We need a catch that lets a valve's stem lift its disc. The stem is 40 mm thick and has a groove 30 mm in diameter, from 14 to 26 mm above its tip. The tip stands in the disc's pocket, which has a ledge 14.5 mm above the tip, between a 40.4 mm hole and a 53 mm bore. A nut with the same 40.4 mm hole screws down onto the catch and clamps it against the ledge. The disc must stay free to tilt on the stem, with no more than 1 mm of slack before it lifts. The pull reaches 66 kN, in water or steam. The yearly need is 400 sets.

The groove lies between thicker parts of the stem, so a whole ring can't be slipped on. Two halves can, and once they are in the 53 mm bore they can't spread apart.

The section is a plain rectangle, so the halves are laser cut from 10 mm plate in stainless steel 420 and tumbled to take off the burrs. They are 52 mm outside and 31 mm inside, which leaves 0.5 mm a side round the stem. A gap of 0.4 mm between the halves keeps them from binding.

At 10 mm thick in a 12 mm groove, the ring has 0.5 mm free below and 1.5 mm above. The stem thus rises 0.5 mm before it lifts the disc. At 66 kN the shear round the 40 mm stem is 66,000 / (π × 40 × 10) = 53 MPa, and the stem's shoulder bears at about 130 MPa.

CAD program (OpenSCAD, mm):

```openscad
// Split ring. Half a ring that the disc nut clamps in the disc; the stem's groove has play round it.

$fn = 96;

split_d = 52;
split_bore = 31;
split_t = 10;
split_gap = 0.4;

eps = 0.01;

module ring(outside, bore, height) {
    difference() {
        cylinder(d = outside, h = height);
        translate([0, 0, -eps])
            cylinder(d = bore, h = height + 2 * eps);
    }
}

module half() {
    intersection() {
        ring(split_d, split_bore, split_t);
        translate([-split_d, split_gap / 2, -eps])
            cube([2 * split_d, split_d, split_t + 2 * eps]);
    }
}

half();
```
